- Where it sits: on a sweeping robot's floor plate, under the outlet of its suction blower.
- What it does: sends roughly a quarter of the filtered air down through a hole in the plate, and lets the rest out into the body, spread and slow.
- Datum: the hole's centre on the plate's top. The hole is 36 fore and aft by 24 across.
- Blower outlet: faces down, 17 above the plate, 32 fore and aft by 46 across inside, centred 6 outboard of the datum.
- An upright wall stands 22 inboard.
- Two M4 nuts in the plate: 33 ahead, at 13 and 65 outboard.
- Room: 60 ahead, 40 behind, 100 outboard.
- Load: air pressure only; clean air, mild temperature.
- Quantity: 100 yearly.

With 17 mm between plate and blower, the part is a shallow box, and the plate can be its bottom. It is printed in PA12 with 2 mm walls, open below. Thin walls, slots and feet come in one piece without a tool.

The box is 48 × 106 mm. It covers the hole and extends outboard past the blower. Its top has a 32 × 46 mm opening that matches the outlet. Beyond it lie five slots of 36 × 6 mm, about 1,040 mm² together. Alone they would spread the air but not slow it: three quarters of it through 1,040 mm² runs about 6% faster than all of it through the outlet's 1,472 mm². So the upright walls have five more such slots, two in each long wall and one in the outboard end, centred 9 mm above the plate. Most of the air leaves by these ten. With about 2,080 mm² its mean speed falls to roughly half the outlet's. The split depends on what follows the hole as well, so the quarter must be measured. The slots are easily changed in the next print.

The inboard side stays 1 mm off the wall. Two feet, 3 mm thick, reach forward to the nuts, where a key gets at the screws beside the blower. The upright corners are rounded to 4 mm.

The part in OpenSCAD (millimetres):

```openscad
// Return duct. Open below. Roughly a quarter of the blower's air is to go down through the hole in the plate; the rest leaves by the slots.
//
// z = 0 is the plate's top, and the hole's centre lies at x = -129, y = -165; x runs backward and y inboard.

$fn = 96;
eps = 0.01;

PLATE_T = 3;
CLEAR_4 = 4.5;  // clearance hole
WEB_Y = 140;
BLOWER_X = -92;
BLOWER_R = 55;
BLOWER_W = 50;
BLOWER_OUTLET = 36;
DUCT_X = [-153, -105];
DUCT_Y = [-250, -144];
DUCT_H = 17;
DUCT_WALL = 2;
DUCT_CORNER = 4;
DUCT_SCREWS = [[-162, -178], [-162, -230]];
FOOT_T = 3;  // thickness of the duct's feet, and of the blower's foot on the upright wall
SLOT_W = 6;
SLOT_Z = 9;  // height of the slots in the upright walls

inlet = [BLOWER_X - BLOWER_R + BLOWER_OUTLET / 2, -WEB_Y - PLATE_T - FOOT_T - BLOWER_W / 2];

module span(x0, x1, y0, y1) {
    translate([x0, y0]) square([x1 - x0, y1 - y0]);
}

module outline(inset = 0) {
    offset(r = DUCT_CORNER - inset)
        offset(delta = -DUCT_CORNER)
            span(DUCT_X[0], DUCT_X[1], DUCT_Y[0], DUCT_Y[1]);
}

module slot() {
    hull()
        for (side = [-1, 1])
            translate([side * (BLOWER_OUTLET - SLOT_W) / 2, 0]) circle(d = SLOT_W);
}

module foot(x, y) {
    linear_extrude(FOOT_T)
        difference() {
            // runs into the duct's wall
            span(x - 6, DUCT_X[0] + DUCT_WALL / 2, y - 7, y + 7);
            translate([x, y]) circle(d = CLEAR_4);
        }
}

module top_openings() {
    translate([0, 0, DUCT_H - DUCT_WALL - eps])
        linear_extrude(DUCT_WALL + 2 * eps) {
            translate(inlet)
                square([BLOWER_OUTLET - 2 * DUCT_WALL, BLOWER_W - 2 * DUCT_WALL], center = true);
            for (i = [-2:2])
                translate([inlet[0], DUCT_Y[0] + 27 + 9 * i]) slot();
        }
}

// as many slots again in the upright walls slow the air: two in each long wall
module side_slots() {
    for (side = [-1, 1])
        translate([DUCT_X[0] - eps, (DUCT_Y[0] + DUCT_Y[1]) / 2 + side * 23, SLOT_Z])
            rotate([90, 0, 90])
                linear_extrude(DUCT_X[1] - DUCT_X[0] + 2 * eps) slot();
}

// and one in the outboard end
module end_slot() {
    translate([inlet[0], DUCT_Y[0] + DUCT_WALL + eps, SLOT_Z])
        rotate([90, 0, 0])
            linear_extrude(DUCT_WALL + 2 * eps) slot();
}

difference() {
    union() {
        difference() {
            linear_extrude(DUCT_H) outline();
            translate([0, 0, -eps])
                linear_extrude(DUCT_H - DUCT_WALL + eps) outline(DUCT_WALL);
        }
        for (p = DUCT_SCREWS) foot(p[0], p[1]);
    }
    top_openings();
    side_slots();
    end_slot();
}
```
